- Closes the gear room on the side of a robot's wrist. It keeps oil in, and wash water and cement slurry out.
- It seats on a flat rim 16 mm wide. The rim's outer edge is two arcs, of radius 116 and 88, with centres 364 apart, joined by straight lines.
- Eight M6 threads, 14 deep, lie 8.5 to 8.8 inside that edge. Four are 70 and 277 from the large arc's centre toward the small one's, 102.1 and 86.2 to either side of the centre line. The other four are at the two ends, 35° to either side of that line: two at radius 107.5 about the large arc's centre, two at radius 79.5 about the small one's. A rubber seal 0.8 thick lies between.
- Four gears stand 20 proud of the rim, with tip radii of 54, 72, 72 and 34 at 0, 122, 262 and 364 from the large arc's centre. Their end screws stand 28 proud.
- It rides at the far end of a 3 m arm, so its mass counts. No load but knocks.
- Fitters remove it for service, when the seal may stick.
- 400 a year.

Aluminium A356 keeps weight off the end of the arm. Wet cement eats it bare, so the outside is painted. A sand casting with no core suits 400 a year: the hollow is open and drafted 3°, so the pattern draws straight out.

The cover is 38 mm high with an 8 mm roof. Its inside stands 30 mm above the joint, plus 0.8 of seal, which leaves 2.8 mm over the highest screw heads. The wall follows the rim's 16 mm, and passes the second large gear with over 6 mm.

The eight screw heads sit in deep counterbores, 13 mm above the joint. An M6 × 25 then has 11 mm of thread in the wrist, and no head stands out. But each head lies 19 mm down a well, and in an open well slurry would set over its socket and keep the fitters out. So a rubber plug for an 11 mm bore is pressed into the mouth of each well once its screw is tight. The fitters hook it out to reach the screw.

Two M6 threads go right through to the joint: screws turned into them lift the cover off a stuck seal. Slurry would set in them if they stood open, so each is closed with a rubber plug for an M6 thread until it is needed. A screw plug would not do, for slurry would set in its socket too. Two M8 threads in the roof hold it on the fixture plate while it is machined, and are plugged afterwards. They break through the 8 mm roof to the oil, so their plugs are set with thread sealant.

The model, in CadQuery:

```python
"""Wrist gear cover."""

import math
import cadquery as cq

CLEAR = {3: 3.4, 4: 4.5, 5: 5.5, 6: 6.6, 8: 9, 10: 11, 12: 13.5, 16: 17.5, 20: 22}


def polar(r, angle, centre=(0, 0)):
    return centre[0] + r * math.cos(math.radians(angle)), centre[1] + r * math.sin(math.radians(angle))


def centres(a, b):
    return a[0] * (a[1] + b[1]) / 2


STOCK, DRAFT = 3, 1.5  # machining stock and draft of the castings
EDGE = 0.4  # cut edges that a hand meets are broken
FORK_R = 116
FORK_REAR_R = 88
FORK_RIM = 16
BEND_PINION, BEND_IDLER, BEND_WHEEL = (2, 32), (2, 70), (2, 52)  # module and teeth
IDLERS = [(-centres(BEND_WHEEL, BEND_IDLER) - k * centres(BEND_IDLER, BEND_IDLER), 0) for k in range(2)]
MOTOR_5 = (IDLERS[1][0] - centres(BEND_IDLER, BEND_PINION), 0)
FORK_SCREWS = ([polar(FORK_R - 8.5, way) for way in (-35, 35)] + [(x, side * (FORK_R - 8.5 + x * (FORK_REAR_R - FORK_R) / MOTOR_5[0])) for x in (-70, -277) for side in (1, -1)]
               + [polar(FORK_REAR_R - 8.5, way, MOTOR_5) for way in (145, 215)])
WRIST_COVERS = {"gear": 38, "cable": 20}  # their heights
WRIST_COVER_TAPS = [(-135, 22), (-135, -42)]
WRIST_COVER_JACKS = [polar(FORK_R - 8.5, 62), (-146, 96)]  # screws in these lift a cover off its gasket; until then rubber plugs close them


def fork_outline(workplane, inset=0):
    """Draws the outline round the fork's two ends."""
    front, rear = FORK_R - inset, FORK_REAR_R - inset
    way = 180 - math.degrees(math.acos((front - rear) / -MOTOR_5[0]))
    return (
        workplane.moveTo(*polar(front, -way))
        .threePointArc((front, 0), polar(front, way))
        .lineTo(*polar(rear, way, MOTOR_5))
        .threePointArc((MOTOR_5[0] - rear, 0), polar(rear, -way, MOTOR_5))
        .close()
    )


kind = "gear"
high = WRIST_COVERS[kind]

# The skin drafts both ways from its widest line, 8 below the top
downward = cq.Plane(origin=(0, 0, high - 8), xDir=(1, 0, 0), normal=(0, 0, -1))
skirt = (
    fork_outline(cq.Workplane(downward), -0.5)
    .extrude(high - 8, taper=DRAFT)
    .faces("<Z").edges().chamfer(EDGE)
)
top = (
    fork_outline(cq.Workplane("XY", origin=(0, 0, high - 8)), -0.5)
    .extrude(8, taper=DRAFT)
    .faces(">Z").edges().fillet(7)
)
cavity = (
    fork_outline(cq.Workplane("XY", origin=(0, 0, -STOCK)), FORK_RIM)
    .extrude(high - 8 + STOCK, taper=3)
    .faces(">Z").edges().fillet(4)
)

result = (
    skirt.union(top)
    .cut(cavity)
    .faces(">Z").workplane(origin=(0, 0, high))
    .pushPoints(FORK_SCREWS).cboreHole(CLEAR[6], 11, high - 13)  # rubber plugs close the gear cover's deep wells
    .pushPoints(WRIST_COVER_TAPS).hole(8)
    .pushPoints(WRIST_COVER_JACKS).hole(6)
)
```
